We need the carrier for a centrifuge's lid lock, which hangs under the deck. Datum: where the bolt's axis crosses the middle of the lid's striker. x runs along the bolt to the solenoid, y to the front, z up.

- Deck: underside at z = 20.5, M5 clearance holes at x = ±40, y = 0.
- Striker: 3 mm thick in x, 24 mm wide in y, reaching down to z = -16.
- Bolt: 4 mm thick, 16 mm high, sliding 8 mm. Its shoulder stops against your part at x = 6.
- Solenoid: M20 nose, shoulder at x = 52.
- Two microswitches, 6.4 mm thick, centred at x = -0.2 and 9.2. Each has two M2 screws at y = ±4.75, the first switch at z = -26.8, the second at z = -21.
- Release cord: 1.5 mm, leaving past the solenoid at z = -27.

The guard ring stands at y = -21. A tug on the locked lid lifts the bolt with up to 140 N. Indoor use, 3,000 a year.

Bolt, solenoid and switches have to keep their places relative to each other, so one piece of 3 mm S355 carries them all. It is laser-cut, bent three times and zinc-plated.

Two walls form a U. The near one guides the bolt in a 4.6 x 16.6 mm slot, 0.6 mm larger than the bolt each way. It starts 1.5 mm from the striker's face, so the bolt is loaded close to its guide. The far wall holds the solenoid. Two 6 mm holes in it let a screwdriver reach the inner switch.

The top plate lies against the underside of the deck, so a tug on the lid presses it there and doesn't pull on the screws. A 10 mm slot, open to the front, clears the striker.

A 33 mm wide tongue joins plate and U, 19.5 mm in front of the bolt. It bears 140 × 19.5 / (33 × 3² / 6) = 55 MPa. It starts 2 mm clear of the side bends, so that they don't distort it.

CAD program (CadQuery, mm):

```python
"""Lock bracket."""

import cadquery as cq

SIDES = (-1, 1)
CLINCH = {4: (5.4, 7.9, 2), 5: (6.4, 8.7, 2), 6: (8.7, 11, 4)}  # shank, body, height


def mirrored(points):
    return [(s * x, y) for x, y in points for s in SIDES]


SHEET = 1.5
DECK = 258
LOCK_Z = 236
LOCK_T = 3
LOCK_NEAR = 3
LOCK_FAR = 52
LOCK_BACK = 21
LOCK_LOW = -32
LOCK_SCREWS = mirrored([(40, 0)])
BOLT_T = 4
BOLT_H = 16
CAM_RISE = 2.2
STRIKER_W = 24
STRIKER_BAR = 8
NOSE_D = 20
SWITCH_PITCH = 9.5
SWITCH_DROP = 10.8
CORD_Z = -27
CORD_GUIDE_D = 3
DRIVER_D = 6  # a screwdriver's way to the screws of the bolt's switch
LID_SWITCH_Z, BOLT_SWITCH_Z = -BOLT_H / 2 - STRIKER_BAR, -BOLT_H / 2 - CAM_RISE


def block(low, high):
    """A box between two opposite corners."""
    size = [b - a for a, b in zip(low, high)]
    return cq.Workplane("XY", origin=low).box(*size, centered=False)


SWITCH_HOLES = [(s * SWITCH_PITCH / 2, z - SWITCH_DROP) for z in (LID_SWITCH_Z, BOLT_SWITCH_Z) for s in SIDES]

t, top = LOCK_T, DECK - SHEET - LOCK_Z

# near, back and far walls, bent from one strip
wall_top = top - 2 * t - 1
walls = (
    block((LOCK_NEAR, -14, LOCK_LOW), (LOCK_FAR, LOCK_BACK, wall_top))
    .edges("|Z and >Y")
    .fillet(2 * t)
    .cut(
        block((LOCK_NEAR + t, -14, LOCK_LOW), (LOCK_FAR - t, LOCK_BACK - t, wall_top))
        .edges("|Z and >Y")
        .fillet(t)
    )
)

# bend from the back wall to the top plate
left, right = LOCK_NEAR + 2 * t + 2, LOCK_FAR - 2 * t - 2
bend = (
    block((left, LOCK_BACK - 10, 0), (right, LOCK_BACK, top))
    .edges("|X and >Y and >Z")
    .fillet(2 * t)
    .cut(
        block((left, LOCK_BACK - 10, 0), (right, LOCK_BACK - t, top - t))
        .edges("|X and >Y and >Z")
        .fillet(t)
    )
)

# top plate with the striker's notch and the holes for the M5 clinch nuts
plate = (
    block((-50, -20, top - t), (50, LOCK_BACK - 7, top))
    .edges("|Z")
    .fillet(3)
    .cut(
        block((-5, -STRIKER_W / 2 - 2, top - t), (5, LOCK_BACK - 7, top))
        .edges("|Z and <Y")
        .fillet(1)
    )
    .faces(">Z")
    .workplane(origin=(0, 0, top))
    .pushPoints(LOCK_SCREWS)
    .hole(CLINCH[5][0])
)

# bolt and switch screws in the near wall
near_holes = (
    cq.Workplane("YZ", origin=(LOCK_NEAR, 0, 0))
    .moveTo(0, -0.2)
    .rect(BOLT_T + 0.6, BOLT_H + 0.6)
    .pushPoints(SWITCH_HOLES)
    .circle(1)
    .extrude(t)
)

# solenoid's nose, cord and screwdriver in the far wall
far_holes = (
    cq.Workplane("YZ", origin=(LOCK_FAR, 0, 0))
    .circle(NOSE_D / 2 + 0.1)
    .pushPoints([(0, CORD_Z)])
    .circle(CORD_GUIDE_D / 2)
    .pushPoints(SWITCH_HOLES[2:])
    .circle(DRIVER_D / 2)
    .extrude(-t)
)

result = walls.union(bend).union(plate).cut(near_holes).cut(far_holes)
```
